- Holds the ball bearing that carries a small robot's wheel shaft.
- Bearing: 19.05 mm outside, 12.7 mm bore, 3.97 mm wide. Its outer face must lie 5.2 mm from the mounting plane.
- Datum: shaft axis and mounting plane. Four 6-32 screws at ±13.47, ±13.47 mm, with 5.7 mm heads, enter a frame behind.
- The shaft's other end is already fixed by a motor spline, so the bearing must be able to settle up to 0.4 mm off the frame's centre before it is tightened.
- A 25.4 mm flange turns 8.3 mm from the mounting plane, and a wheel disc 13.1 mm from it.
- Radial load: 28 N with the whole robot on one wheel, 67 N when it lies with its weight on the tyre's edge.
- Indoor dust, no water. Two a year.

The spline already fixes the shaft's line, so this plate must follow it. Its four holes are 4.4 mm for 3.5 mm screws, which gives 0.45 mm of float each way. The screws are tightened once the shaft has centred the bearing.

It is milled from 6061-T6. The mounting face is finished first; boss, seat and holes are then cut in one set-up with the plate clamped on that face, so the seat is square to it. The seat is 19.03 mm, a 0.02 mm press fit on the outer ring. A lip with a 17.5 mm bore stops that ring and stays clear of the inner one.

The plate is 3.5 mm thick, and a 23 mm boss rises to 5.2 mm to hold the full bearing width over a 1.2 mm lip. With no more than 67 N to carry at rest, four 5.5 mm spokes with 2.5 mm fillets reach the screws.

The part in CadQuery (millimetres):

```python
"""Bearing plate. Four spokes round the bearing's seat; the lip takes the outer ring. It floats on its screws until the hub shaft, seated on the servo's spline, has centred it."""

from math import cos, radians, sqrt
import cadquery as cq

CORNER = 38.1 / 2 * cos(radians(45))  # the four screws lie on a 38.1 circle
FLOAT_HOLE = 4.4  # lets a plate find its own place, 0.45 each way, before its screws are tightened
LEAD_IN = 0.3
SIDE = 38.1
BLOCK_R = 0.5
PLATE_T = 3.5
SIDE_T = 6.35
BEARING_D = 19.05
BEARING_W = 3.97
SEAT_D = BEARING_D - 0.02
BOSS_D, BOSS_TOP, LIP_BORE, SPOKE_W, SPOKE_FILLET = 23, 5.2, 17.5, 5.5, 2.5
SIDES = (-1, 1)


def square(half):
    return [(i * half, k * half) for i in SIDES for k in SIDES]


pad_edge = CORNER - SIDE_T / 2


def inside(edge):
    x, y = abs(edge.Center().x), abs(edge.Center().y)
    return abs(abs(x - y) - SPOKE_W / sqrt(2)) < 0.01 and min(x, y) < pad_edge + 0.01


pads = (
    cq.Workplane("XY")
    .pushPoints(square(CORNER))
    .rect(SIDE_T, SIDE_T)
    .extrude(PLATE_T)
    .edges("|Z")
    .fillet(2 * BLOCK_R)
)
plate = cq.Workplane("XY").circle(BOSS_D / 2).extrude(PLATE_T)
for angle in (45, -45):
    spoke = cq.Workplane("XY").rect(SIDE, SPOKE_W).extrude(PLATE_T)
    plate = plate.union(spoke.rotate((0, 0, 0), (0, 0, 1), angle))
plate = plate.union(pads).edges("|Z").filter(inside).fillet(SPOKE_FILLET)

boss = cq.Workplane("XY").circle(BOSS_D / 2).extrude(BOSS_TOP)
plate = (
    plate.union(boss, clean=False)
    .faces(">Z")
    .workplane(origin=(0, 0, 0))
    .cboreHole(LIP_BORE, SEAT_D, BEARING_W, clean=False)
)
plate = plate.faces(">Z").edges(cq.selectors.RadiusNthSelector(0)).chamfer(LEAD_IN)
plate = (
    plate.faces(">Z")
    .workplane(origin=(0, 0, 0))
    .pushPoints(square(CORNER))
    .hole(FLOAT_HOLE, clean=False)
)

result = plate
```
